Softens the end of the return stroke in the shock absorber of a prosthetic foot. Datum: a shoulder in the housing, facing down, on the bore's axis.
- The pocket below the shoulder is 23.4 mm across, with six grooves that reach out to 15.3 mm radius. Each groove spans about 44° at mid-depth.
- A bush ends flush with the shoulder. The mouth of its seat is chamfered out to 11.5 mm radius.
- A shaft of 20 mm slides and turns through the middle.
- A plastic cup, shaped to the same pocket, presses up from below. At rest it stands 1.3 mm under the shoulder, with 600 N on it.
- The washer is loaded again after every step and must stay put.
- Traces of moisture and dust.
- 2,000 a year.

A plain round washer would fit the 23.4 mm pocket, but the shoulder there begins at 11.5 mm radius. It would lie almost wholly on the end of the bush. So the washer has six lobes that fill the grooves, where the shoulder is wide, with 0.1 mm of clearance all round. The lobes also stop it from turning with the shaft.

It is 1.5 mm nitrile sheet in 1.3 mm of room, so it is always squeezed by 0.2 mm and cannot rattle. The hole is 22 mm. One of 20.2 mm would clear the shaft only while the washer is slack. Rubber keeps its volume: the washer would then hold about 455 mm³, and the room round the shaft, 1.3 mm high, only about 420 mm³. It would bulge against the shaft and rub at every step. The 22 mm hole brings the rubber down to about 365 mm³. Its lobes, 4.2 mm deep, grow by about 0.65 mm when squeezed, and the shaft is 1 mm away.

Between the lobes the rim is only 0.6 mm wide, where it merely ties the lobes together. That is narrow for a steel-rule die, so the washer is cut by laser, which needs no tool at this volume.

The part in OpenSCAD (millimetres):

```openscad
// Rebound washer, unsqueezed. z = 0 is its underside, which lies on the cup; the housing's shoulder is above it, at z = 1.3 when fitted.

$fn = 96;
eps = 0.01;

TWIST = 9;
SHAFT_BORE = 20;
REBOUND_T = 1.5;
REBOUND_BORE = SHAFT_BORE + 2;  // room for the squeezed rubber to bulge without touching the shaft
STOP_D = 20.6;
STOP_PLAY = 0.15;
// of a part on the shaft's end that turns inside the cup: its ears' flanks are radial, EAR_SPAN degrees to each side of the middle
EARS = 6;
EAR_TIP = 13.9;
EAR_SPAN = 7.5;
EAR_R = 0.5;
EAR_ROOT_R = 1.1;
GROOVE_SPAN = EAR_SPAN + TWIST;
GROOVE_R = 2.6;
LAND_R = 0.5;
LINER_WALL = 1.3;
LINER_GRIP = 0.05;
CHAMBER_WALL = LINER_WALL - LINER_GRIP;
POCKET_PLAY = 0.1;

// A hub with its ears. A wider span and play give the inside of the cup, and a wall moves that outline outward: here to 0.1 short of the pocket.
module lobes(span, play = 0, wall = 0) {
    hub_r = STOP_D / 2 + play + wall;
    tip_r = EAR_TIP + play + wall;
    grown = wall / CHAMBER_WALL;
    tip_fillet = EAR_R + grown * (GROOVE_R - EAR_R);
    root_fillet = EAR_ROOT_R + grown * (LAND_R - EAR_ROOT_R);
    reach = 2 * tip_r;

    offset(r = -root_fillet) offset(delta = root_fillet)
        offset(r = tip_fillet) offset(delta = -tip_fillet)
            union() {
                circle(hub_r);
                intersection() {
                    circle(tip_r);
                    for (k = [0 : EARS - 1])
                        rotate(k * 360 / EARS)
                            offset(delta = wall)
                                polygon([
                                    [0, 0],
                                    reach * [cos(span), -sin(span)],
                                    reach * [cos(span), sin(span)]
                                ]);
                }
            }
}

difference() {
    linear_extrude(REBOUND_T)
        lobes(GROOVE_SPAN, STOP_PLAY, CHAMBER_WALL - POCKET_PLAY);
    translate([0, 0, -eps])
        cylinder(d = REBOUND_BORE, h = REBOUND_T + 2 * eps);
}
```
